Behind a tugger's tail an electric actuator lifts the coupling pin. It needs a cover against fingers and knocks. y runs rearward from the tail's face, heights from the floor; 200 a year.
- The actuator and its lugs stand on the centreline, back to y = 127 and up to 500.
- They are mounted on an upright steel plate, 160 wide and 12 thick, whose top is at 512. Each side edge has M5 threads at heights 250 and 460, y = 6.
- If power fails, someone winds the pin up with a 6 mm hex key from above, at x = 0, y = 106.
- Jaws and drawbar work below 205, and the pin passes down to them. Its head comes down on a bush at 227, with up to 250 N. The tail scanners stop the actuator while a leg stands by the hitch.
- Above height 205 the cart comes no nearer than 250 mm to the pin, which is at y = 68.
- The cover comes off for service with the actuator in place.

This is a folded box with two sides open: toward the tail, where it slips over the mounting plate, and at the bottom, where the pin works. It is made from 1.5 mm DC01, laser cut and bent, then powder coated.

Inside it is 160 mm wide, so its flanks lie on the plate's edges and four M5 screws hold it through 5.5 mm holes. It pulls off rearward. The back panel's outer face is at y = 136, which leaves 7.5 mm behind the actuator. The top passes 1 mm above the plate.

The lower edge ends at 215, clear of the jaws. The cover's bottom stays open to fingers, and the pin's head closes on its bush only 12 mm above that edge, with up to 250 N. A floor folded onto the cover wouldn't keep them out: to pull off rearward, it would need a slot for the bush's boss, 42 mm wide and open toward the tail. So the mounting plate's designer is asked to weld on a floor of 3 mm steel, 156 mm wide, from the plate back to y = 132, at heights 217 to 220. Its holes leave at most 5 mm round the boss and the drawbar sensor, and a rubber grip fills the one for the leads. The cover slides over this floor with 2 mm to spare on each side and 2.5 mm behind, and its lower edge hangs 2 mm below it. The cover guards from above, from behind and from the sides; until the floor is there, from below only the scanners' stop does, and it must be proved before anyone works at the hitch. A 12 mm hole in the top, over the actuator's socket, lets the hex key in without taking the cover off. The program draws all edges sharp. Before coating, those that a hand meets must be broken by 0.3 mm: the edges of the three flanges on the outside, and the whole lower edge, the back panel's too, on both sides.

CAD program (FreeCAD, mm):

```python
"""Hitch cover, drawn lying on its back panel.

x is the brief's x, y is the height less 364.75, and z runs toward the tail from the back panel's outer face, the brief's y = 136.
TAIL_Y and PIN_Y are measured from the robot's front.
"""

import math

import FreeCAD as App
import Part
from FreeCAD import Vector

CLEAR = {3: 3.4, 4: 4.5, 5: 5.5, 6: 6.6, 8: 9, 10: 11, 12: 13.5}
TAIL_Y = 612
PIN_Y = TAIL_Y + 68
HITCH_W = 160
HITCH_T = 12
HITCH_TOP = 512
ACTUATOR_MOTOR_Y, OVERRIDE_D = 38, 12
TOWER_LOW, TOWER_DEEP, TOWER_T, TOWER_SCREW_ZS = 215, 136, 1.5, (250, 460)


def outline(corners):
    """A face through corners (x, y, z) or (x, y, z, radius)."""
    points = [Vector(*c[:3]) for c in corners]
    edges, starts, ends = [], [], []
    for i, (point, corner) in enumerate(zip(points, corners)):
        radius = corner[3] if len(corner) > 3 else 0
        if not radius:
            starts.append(point)
            ends.append(point)
            continue
        back = (points[i - 1] - point).normalize()
        ahead = (points[(i + 1) % len(points)] - point).normalize()
        half = back.getAngle(ahead) / 2
        start = point + back * (radius / math.tan(half))
        end = point + ahead * (radius / math.tan(half))
        middle = point + (back + ahead).normalize() * (radius / math.sin(half) - radius)
        edges.append((i, Part.Arc(start, middle, end).toShape()))
        starts.append(start)
        ends.append(end)
    for i, end in enumerate(ends):
        edges.append((i + 0.5, Part.LineSegment(end, starts[(i + 1) % len(starts)]).toShape()))
    edges.sort(key=lambda item: item[0])
    return Part.Face(Part.Wire([edge for _, edge in edges]))


def pan(wide, long, deep, thickness):
    """A folded tray on z = 0 with three flanges; its -y end is open."""
    x, y, corner = wide / 2, long / 2, 2 * thickness + 0.5
    t, inner, outer = thickness, thickness, 2 * thickness
    sides = outline([
        (-x, -y, deep), (-x, -y, 0, outer), (x, -y, 0, outer), (x, -y, deep),
        (x - t, -y, deep), (x - t, -y, t, inner), (t - x, -y, t, inner), (t - x, -y, deep),
    ]).extrude(Vector(0, long - corner, 0))
    left = corner - x
    end = outline([
        (left, -y, 0), (left, y, 0, outer), (left, y, deep),
        (left, y - t, deep), (left, y - t, t, inner), (left, -y, t),
    ]).extrude(Vector(wide - 2 * corner, 0, 0))
    return sides.fuse(end).removeSplitter()


TOWER_MID = (TOWER_LOW + HITCH_TOP + 1 + TOWER_T) / 2

WIDE = HITCH_W + 2 * TOWER_T
tray = pan(WIDE, 2 * (TOWER_MID - TOWER_LOW), TOWER_DEEP, TOWER_T)
holes = [
    Part.makeCylinder(CLEAR[5] / 2, WIDE + 2, Vector(-WIDE / 2 - 1, z - TOWER_MID, TOWER_DEEP - HITCH_T / 2), Vector(1, 0, 0))
    for z in TOWER_SCREW_ZS
]
holes.append(Part.makeCylinder(
    OVERRIDE_D / 2,
    2 * TOWER_T + 1,
    Vector(0, TOWER_MID - TOWER_LOW - 2 * TOWER_T, TAIL_Y + TOWER_DEEP - PIN_Y - ACTUATOR_MOTOR_Y),
    Vector(0, 1, 0),
))  # a hex key winds the pin up by hand
cover = tray.cut(holes)

result = cover
Part.show(result)
```
